Front lid for a four-pole, 400 V contactor. It closes the arc chambers, keeps hot gas from crossing between poles, and lets the moving posts through.

Zero: centre of the housing's front face, x across the poles, y up, z forward. The housing is 55.1 wide there.
- Chambers at x ±6.6 and ±19.8 are 11.6 wide, with 1.6 walls between them.
- A post in each, 10.7 × 9 (y), reaches z 6 and sinks 4 mm.
- Loose steel arc chutes, 11.2 wide, fill y 6.4 to 13.8 above and below each post. Their tops are at z -4, and they must not rise.
- Finger guards, 2 thick, lie on the housing from y ±14 outward and need holding down.
- Pilot holes for 2.2 mm tapping screws, 4.2 heads: (-13.2, 16.5) and (13.2, -16.5), passing through the guards.
- A marker tag, 21.6 × 7.6 × 1, needs a seat.
- A clip-on block needs a seat, 10 × 11 and 1 deep, at (-3, 12.5), and two dimples, 3.5 across and 1 deep, at (19.8, ±9.5).

You have 15 mm in front. 6,000 a year.

Arcs burn right behind this lid, so it is PA6-GF30 V0: self-extinguishing and stiff when warm. The shape, with four openings and eight tongues, calls for moulding.

The plate is 55 × 40 × 6 mm. Four openings, 11.3 × 9.6 mm, give the posts 0.3 mm a side. The posts stand flush with the front when open.

Eight tongues reach 3.9 mm into the chambers, 0.2 mm clear of each wall. They overlap the walls, so along them gas and creeping current must go down and back up to reach the next pole. Beside the posts, for 10.4 mm, the lid only lies flat on the walls; there the posts leave the gas a gap of 0.45 mm a side. The tongues end 0.1 mm above the chutes and keep them down. The tongues are hollow, with walls of about 1.4 mm under a 2.5 mm front skin, so they do not sink.

From y ±13.8 outward the underside steps up 2 mm and laps 6 mm over the guards, so two screws hold lid and guards. Their heads are sunk 2.5 mm. The tongues' hollows end at y ±12.4, which closes the tongues with a 1.4 mm wall and leaves 2.5 mm to the recesses. Hollows that run on to y ±16.1 would come within 0.2 mm of these recesses on both sides, where an arc could burn through and cross to the next pole over the screw. They would also leave the tongues open at y ±13.8, where gas could pass straight to the next pole through the 0.2 mm slot between lid and guards.

The tag's seat is 22 × 8 and 0.6 deep. The clip-on block's seat and dimples are 1 deep and leave 1.5 mm of skin over the hollows.

The model, in build123d:

```python
"""Contactor lid. The housing's front face, z 0 in the brief, is z = 76 here."""

from math import radians, sin
from build123d import *

DRAFT, WALL = 0.5, 2
CASE_W = 56
TOP_Z = 76
LID_Z = 82
LID_H = 40
POLE_PITCH = 13.2
THROAT_Y = 14
PILLAR_L = 5
LID_SCREWS = [(-s * POLE_PITCH, s * (THROAT_Y + PILLAR_L / 2)) for s in (1, -1)]
POLE_XS = [(i - 1.5) * POLE_PITCH for i in range(4)]
POLES = [(x, 0) for x in POLE_XS]
CHUTE_W = 11.2
CHUTE_Y1 = THROAT_Y - 0.2
CHUTE_Z = 64.6
CHUTE_H = 7.4
POST_W = 10.7
POST_T = 9
TAG_AT, TAG_SIZE = (-9, -12), (22, 8)
CUT = Mode.SUBTRACT


def block(w, h, z0, z1, at=((0, 0),), draft=0, mode=Mode.ADD, plane=Plane.XY):
    """Rectangles sketched at z0 and extruded to z1, narrowing by the draft."""
    with BuildSketch(plane.offset(z0)) as sketch:
        with Locations(*at):
            Rectangle(w, h)
    extrude(sketch.sketch, z1 - z0, taper=draft, mode=mode)


def disc(d, z0, z1, at=((0, 0),), draft=0, mode=Mode.ADD, plane=Plane.XY):
    """Round bosses or holes of diameter d at z0, narrowing by the draft toward z1."""
    radii = (d / 2, d / 2 - abs(z1 - z0) * sin(radians(draft)))[:: 1 if z1 > z0 else -1]
    with Locations(plane.offset((z0 + z1) / 2)), Locations(*at):
        Cone(*radii, abs(z1 - z0), mode=mode) if draft else Cylinder(d / 2, abs(z1 - z0), mode=mode)


def both_ends(y, xs=POLE_XS):
    return [(x, s * y) for s in (1, -1) for x in xs]


tongue = CHUTE_Z + CHUTE_H + 0.1
with BuildPart() as part:
    block(CASE_W - 1, LID_H, TOP_Z, LID_Z, draft=DRAFT)
    block(CHUTE_W, 8.6, TOP_Z, tongue, both_ends(CHUTE_Y1 - 4.3), DRAFT)  # tongues lap the walls between the poles and hold the chutes down
    block(CHUTE_W - 2.8, 5.8, tongue, LID_Z - 2.5, both_ends(CHUTE_Y1 - 4.3), DRAFT, CUT)  # hollows, walled all round and clear of the screw recesses
    block(CASE_W, 10, TOP_Z, TOP_Z + WALL, both_ends(CHUTE_Y1 + 5, [0]), mode=CUT)  # laps over the guards
    block(POST_W + 0.6, POST_T + 0.6, TOP_Z, LID_Z, POLES, DRAFT, CUT)
    disc(4.6, LID_Z - 2.5, LID_Z, LID_SCREWS, mode=CUT)
    disc(2.4, TOP_Z, LID_Z, LID_SCREWS, mode=CUT)
    block(*TAG_SIZE, LID_Z - 0.6, LID_Z, [TAG_AT], mode=CUT)
    block(10, 11, LID_Z - 1, LID_Z, [(-3, 12.5)], mode=CUT)  # seat and dimples for a clip-on block
    disc(3.5, LID_Z - 1, LID_Z, both_ends(9.5, POLE_XS[-1:]), mode=CUT)

result = part.part
```
